A link steers one of the rover's castors, and you are to design the arm that turns its bought steel fork.

Datum: the swivel axis at ground level; x forward, z up, wheel straight. The fork's legs are 3 mm steel with flat outer faces 76 mm apart. At z 163 they run from x -63 to 4, and we can drill them. The fork's top is at z 177. The 165 x 50 mm tyre turns between the legs, its axle at x -59, z 82.5.

The link's pivot is a shoulder screw with an M4 thread, at x 30 on the centre line. It screws up against a face at z 145, with its nut on top; the link's mid-plane is at z 141.5. The motor's peak of 9 N·m means 300 N across the pivot when straight, and up to 480 N in the link at full lock. Mud and spray; one a year.

The pivot sits ahead of the tyre, between two legs that could each carry it. An arm from one leg would twist that leg, so I make a yoke on both: a U in 3 mm S235, laser-cut, bent twice and zinc plated against mud.

The bridge runs from x 10 to 39, with its underside at z 145 and a 4.1 mm hole for the pivot's thread. Its nearest edge clears the tyre by 10.6 mm. The bends have a 3 mm inside radius.

The flanges lie on the outside of the legs, back to x -44. Each takes two M5 bolts at x -35 and -5, z 163, where the leg is wide enough for both. The flange tops at z 172 stay below the fork's top.

At 300 N across, the link pulls 21.5 mm below the bolts. Shared by two legs, that is 3,200 N·mm on a strip 29 x 3 mm, or about 75 MPa.

The flanges bear more where they leave the legs, as they are only 18 x 3 mm there. The front bolts clamp them up to x -1, 31 mm behind the pivot. If each flange took its 150 N alone, that would be 4,650 N·mm, or 172 MPa in bending, while the 3,200 N·mm twists it with 67 MPa of shear: √(172² + 3 x 67²) = 207 MPa. At full lock the link's 480 N still has 300 N across, but the 375 N along the arm also pulls 21.5 mm below the bolts. Half of it bends each flange edgewise with 4,030 N·mm, or 25 MPa, and loads it lengthwise with 3 MPa: √(200² + 3 x 67²) = 231 MPa, if all the peaks met in one spot. S235 yields at 235 MPa, so the arm holds, though by this sum with next to nothing to spare. The bridge ties the flanges together, which relieves them.

The part in FreeCAD (millimetres):

```python
"""Steering arm."""

import math

import FreeCAD as App
import Part
from FreeCAD import Vector

M5_HOLE = 5.5
CASTOR_T = 3
FORK_GAP = 70
FORK_HALF = FORK_GAP / 2 + CASTOR_T
CRANK = 30
CRANK_Z = 145
STEEL_T = 3
ARM_BOLTS_X, ARM_BOLT_Z, ARM_X, ARM_TOP_Z, PIN_HOLE = (-35, -5), 163, (10, 39), 172, 4.1
X, Y = Vector(1, 0, 0), Vector(0, 1, 0)
SIDES = {"near": -1, "far": 1}


def bend(centre, radius, thickness, side):
    """The section of a square bend, from below its centre round to the given side."""
    def point(r, angle):
        return centre + Vector(0, side * r * math.sin(angle), -r * math.cos(angle))

    outer = radius + thickness
    start, middle, end = 0, math.pi / 4, math.pi / 2
    edges = [
        Part.Arc(point(radius, start), point(radius, middle), point(radius, end)).toShape(),
        Part.LineSegment(point(radius, end), point(outer, end)).toShape(),
        Part.Arc(point(outer, end), point(outer, middle), point(outer, start)).toShape(),
        Part.LineSegment(point(outer, start), point(radius, start)).toShape(),
    ]
    return Part.Face(Part.Wire(edges))


ARM_BEND_Z, ARM_BEND_Y = CRANK_Z + 2 * STEEL_T, FORK_HALF - STEEL_T


def arm_flange(side):
    """The part of the steering arm that lies on a leg of the fork."""
    back, under, (left, right) = ARM_BOLTS_X[0] - 9, 2 * ARM_BOLT_Z - ARM_TOP_Z, ARM_X
    y = side * FORK_HALF
    outline = [(back, under), (left, under), (left, ARM_BEND_Z), (right, ARM_BEND_Z), (right, ARM_TOP_Z), (back, ARM_TOP_Z), (back, under)]
    face = Part.Face(Part.makePolygon([Vector(x, y, z) for x, z in outline]))
    flange = face.extrude(Y * (side * STEEL_T))
    # the corners run through the thickness, so their centres lie halfway
    middle = y + side * STEEL_T / 2
    corners = [
        e for e in flange.Edges
        if abs(e.CenterOfMass.y - middle) < 0.01 and e.CenterOfMass.z > ARM_BEND_Z + 1
    ]
    flange = flange.makeFillet(2, corners)
    for x in ARM_BOLTS_X:
        flange = flange.cut(Part.makeCylinder(M5_HOLE / 2, STEEL_T, Vector(x, y, ARM_BOLT_Z), Y * side))
    return flange


def arm_bridge(half_span):
    """The part that crosses in front of the tyre and carries the link's pin."""
    bridge = Part.makeBox(ARM_X[1] - ARM_X[0], 2 * half_span, STEEL_T, Vector(ARM_X[0], -half_span, CRANK_Z))
    return bridge.cut(Part.makeCylinder(PIN_HOLE / 2, STEEL_T, Vector(CRANK, 0, CRANK_Z)))


parts = []
for side in SIDES.values():
    section = bend(Vector(ARM_X[0], side * ARM_BEND_Y, ARM_BEND_Z), STEEL_T, STEEL_T, side)
    parts.append(section.extrude(X * (ARM_X[1] - ARM_X[0])))
    parts.append(arm_flange(side))

result = arm_bridge(ARM_BEND_Y).multiFuse(parts).removeSplitter()
Part.show(result)
```
